In each of a toy quadcopter's four drives, a shaft joins a plastic gear to a propeller; that makes 240,000 shafts a year. Heights are along its axis from the body's seam. Two ball bearings of 2 mm bore and 2 mm width sit at −1.8 to 0.2 and at 17 to 19. The gear's hub has a 1.75 mm bore, fills −6.4 to −2.1 and is pressed on from below after the shaft has been dropped in from above. The propeller has a hexagonal socket, 2.63 mm across flats, from 19.4 to 24.5, and an M1.6 × 4 screw clamps its 1.2 mm floor from the top. The shaft turns at up to 5,000 rpm with 7.5 mN m and 0.52 N of lift. Nothing else keeps it in the bearings, and it needs 0.3 mm of end float.

Torque is no problem: at the thinnest solid section, 1.8 mm across, 16 × 7.5 / (π × 1.8³) gives 6.5 MPa. The shape follows from how the shaft is driven and kept in place.

Cold heading in C10C steel forms the hexagon without cutting. It is 2.55 mm across flats and 5.5 mm long, drives the propeller, and rests on the upper bearing because it is wider than the bore. The journal is ground to 1.99 mm for a sliding fit in both bearings.

Below −2.1 the shaft steps down to a 1.8 mm knurl, which gives the gear 0.05 mm of press. The gear stops at this shoulder, 0.3 mm under the lower bearing, and so sets the end float. A cone 0.4 mm long leads it on.

The top is drilled 4.3 mm deep and threaded for 3.4 mm; the screw uses 2.8 mm.

CAD program (CadQuery, mm):

```python
"""Rotor shaft. A solid pin. Its hexagon head drives the propeller and rests on the upper bearing; the gear, pressed on the knurl up to the shoulder, keeps it in the bearings"""

import math
import cadquery as cq

FLANGE_UNDER = -1.8
TOWER_TOP = 19
GEAR_HUB_UNDER = -6.4
END_FLOAT = 0.3
SHAFT_D, SHAFT_TOP, HEX_AF = 1.99, 24.5, 2.55
KNURL_D = 1.8
PROP_SCREW_D = 1.6
SHAFT_THREAD = 3.4
SHAFT_DRILLED = 4.3
GEAR_NOSE = FLANGE_UNDER - END_FLOAT

shaft = (
    cq.Workplane("XZ")
    .polyline([
        (0, GEAR_HUB_UNDER),
        (KNURL_D / 2 - 0.15, GEAR_HUB_UNDER),
        (KNURL_D / 2, GEAR_HUB_UNDER + 0.4),
        (KNURL_D / 2, GEAR_NOSE),
        (SHAFT_D / 2, GEAR_NOSE),
        (SHAFT_D / 2, TOWER_TOP),
        (0, TOWER_TOP),
    ])
    .close()
    .revolve(360, (0, 0), (0, 1))
)
head = (
    cq.Workplane("XY", origin=(0, 0, TOWER_TOP))
    .polygon(6, HEX_AF / math.cos(math.radians(30)))
    .extrude(SHAFT_TOP - TOWER_TOP)
)
shaft = (
    shaft.union(head)
    .faces(">Z")
    .workplane(origin=(0, 0, SHAFT_TOP))
    .cboreHole(PROP_SCREW_D - 0.35, PROP_SCREW_D, SHAFT_THREAD, SHAFT_DRILLED)
)

result = shaft
```
